Please design the shaft of a hybrid stepper motor. z = 0 is the mounting face, positive into the motor.

- Output: 6.35 mm h6 from z = -20.6, with a flat 16 mm long and 5.8 mm across.
- Two bearings, bore 8 mm, width 7 mm, starting at z = 1.2 and 65; tight on the shaft.
- Four toothed iron cores, bore 10 mm, from z = 13.2 to 61.7, each set to an angle as it is pressed on from the rear. Ring magnets of 10.5 mm bore, magnetised along the axis, sit between them.
- A hole of 8 mm at z = 74.
- Encoder wheel: bore 6 mm, 6.3 mm deep, its floor at z = 89.9, held by an M3 screw that enters 4.8 mm.

It carries 2 N m, 52 N sideways at z = -12.6 and 15 N inward. The magnets pull an off-centre rotor aside with about 6 N/µm, across a gap of 0.065 mm. The rotor is ground as a whole. We need 20,000 a year.

Stiffness against the magnets comes first. At 10.08 mm over a 63.8 mm span, the shaft resists with 48EI/L³ = 18 N/µm at its middle, three times their pull. The material must not carry flux from core to core, which rules out ordinary steel. Stainless 303 is close to non-magnetic and cuts well.

It is turned from bar, with a centre hole at each end for grinding. The rear one is tapped M3, 6 mm deep, for the wheel.

A 12 mm collar between z = 8.2 and 13.2 locates the front bearing on one side and the cores on the other. The core seat is knurled to 10.08 mm for the press fit. Its last 3 mm taper to 9.8 mm, where a core can be started and turned to its angle. Journals are 8.005 mm js5, and undercuts let the bearings reach their shoulders. A 5.99 mm stub takes the wheel.

At the foot of the 6.35 mm end, bending gives 28 MPa and torque 40 MPa, which is low for this steel.

The model, in FreeCAD:

```python
"""Shaft."""

import math
import FreeCAD as App
import Part
from FreeCAD import Vector

BELL_L = 11
LEAD_IN = 0.3
BEARING_BORE = 8
BEARING_W = 7
JOURNAL_D = 8.005
FRONT_BEARING_Z = 1.2
SHEET = 0.5
STATOR_SHEETS = 106
STACK_L = STATOR_SHEETS * SHEET
STACK_END = BELL_L + STACK_L
CORE_SEAT_D = 10.08
CORE_LEAD_D, CORE_LEAD_L = 9.8, 3  # the taper on which a core is started and indexed
ROTOR_Z = BELL_L + 2.2
BOARD_T = 1.6
REAR_BEARING_AT = 1
BOSS_TOP = 17.5
ENCODER_Z = STACK_END + BOSS_TOP
DISC_ABOVE_BOARD = 5.3
WHEEL_HUB_L = 4.8
WHEEL_BORE_L = 6.3
WHEEL_Z = ENCODER_Z + BOARD_T + DISC_ABOVE_BOARD - WHEEL_HUB_L
SHAFT_D = 6.35
SHAFT_OUT = 20.6
TIP_CHAMFER = 0.5
FLAT_L, FLAT_ACROSS = 16, 5.8
CENTRE_CONE_D, CENTRE_DRILL_D, CENTRE_DEPTH = 3.2, 1.6, 3.5
JOURNAL_START = 0.9
COLLAR_D = 12
REAR_BEARING_Z = STACK_END + REAR_BEARING_AT
JOURNAL_END = REAR_BEARING_Z + BEARING_W + 0.5
STEP_D, STUB_D = 6.9, 5.99
STUB_Z = WHEEL_Z - 0.8
SHAFT_END = WHEEL_Z + WHEEL_BORE_L
END_CONE_D, END_THREAD_L = 4, 6  # the rear centre hole is tapped M3
UNDERCUT_W, UNDERCUT = 1, 0.3


def tan(degrees):
    return math.tan(math.radians(degrees))


def revolved(points):
    """A half section (radius, z), revolved about z."""
    half = [Vector(r, 0, z) for r, z in points]
    face = Part.Face(Part.makePolygon(half + half[:1]))
    return face.revolve(Vector(0, 0, 0), Vector(0, 0, 1), 360)


def tapped(d, pitch, length):
    """A blind tapped hole down from z = 0: the thread, three more half pitches of drilled hole, and the drill's point."""
    core, drilled = (d - pitch) / 2, length + 1.5 * pitch
    return revolved([(0, 0), (d / 2, 0), (d / 2, -length), (core, -length), (core, -drilled), (0, -drilled - core / tan(70))])


COLLAR_Z = FRONT_BEARING_Z + BEARING_W
CENTRE_CONE_L = (CENTRE_CONE_D - CENTRE_DRILL_D) / 2 / tan(30)
END_CONE_L = END_CONE_D / 2 / tan(30)
JOURNAL_UNDERCUT_R = (BEARING_BORE - UNDERCUT) / 2
STUB_UNDERCUT_R = (STUB_D - UNDERCUT) / 2

centre = [(0, 0), (CENTRE_CONE_D / 2, 0), (CENTRE_DRILL_D / 2, CENTRE_CONE_L), (CENTRE_DRILL_D / 2, CENTRE_DEPTH), (0, CENTRE_DEPTH + CENTRE_DRILL_D / 2 / tan(59))]

outline = [
    (0, -SHAFT_OUT),
    (SHAFT_D / 2 - TIP_CHAMFER, -SHAFT_OUT),
    (SHAFT_D / 2, -SHAFT_OUT + TIP_CHAMFER),
    (SHAFT_D / 2, JOURNAL_START),
    # front journal and its undercut
    (JOURNAL_D / 2 - LEAD_IN, JOURNAL_START),
    (JOURNAL_D / 2, JOURNAL_START + LEAD_IN),
    (JOURNAL_D / 2, COLLAR_Z - UNDERCUT_W),
    (JOURNAL_UNDERCUT_R, COLLAR_Z - UNDERCUT_W),
    (JOURNAL_UNDERCUT_R, COLLAR_Z),
    # collar
    (COLLAR_D / 2, COLLAR_Z),
    (COLLAR_D / 2, ROTOR_Z),
    # core seat and its taper
    (CORE_SEAT_D / 2, ROTOR_Z),
    (CORE_SEAT_D / 2, REAR_BEARING_Z - CORE_LEAD_L),
    (CORE_LEAD_D / 2, REAR_BEARING_Z),
    # rear journal and its undercut
    (JOURNAL_UNDERCUT_R, REAR_BEARING_Z),
    (JOURNAL_UNDERCUT_R, REAR_BEARING_Z + UNDERCUT_W),
    (JOURNAL_D / 2, REAR_BEARING_Z + UNDERCUT_W),
    (JOURNAL_D / 2, JOURNAL_END - LEAD_IN),
    (JOURNAL_D / 2 - LEAD_IN, JOURNAL_END),
    # step
    (STEP_D / 2, JOURNAL_END),
    (STEP_D / 2, STUB_Z),
    # stub and its undercut
    (STUB_UNDERCUT_R, STUB_Z),
    (STUB_UNDERCUT_R, STUB_Z + UNDERCUT_W),
    (STUB_D / 2, STUB_Z + UNDERCUT_W),
    (STUB_D / 2, SHAFT_END - LEAD_IN),
    (STUB_D / 2 - LEAD_IN, SHAFT_END),
    (0, SHAFT_END),
]
shaft = revolved(outline)
shaft = shaft.cut(revolved([(r, z - SHAFT_OUT) for r, z in centre]))
shaft = shaft.cut(tapped(3, 0.5, END_THREAD_L).translated(Vector(0, 0, SHAFT_END)))
shaft = shaft.cut(Part.makeCone(0, END_CONE_D / 2, END_CONE_L, Vector(0, 0, SHAFT_END - END_CONE_L)))
shaft = shaft.cut(Part.makeBox(SHAFT_D, SHAFT_D, FLAT_L, Vector(FLAT_ACROSS - SHAFT_D / 2, -SHAFT_D / 2, -SHAFT_OUT)))

result = shaft.removeSplitter()
Part.show(result)
```
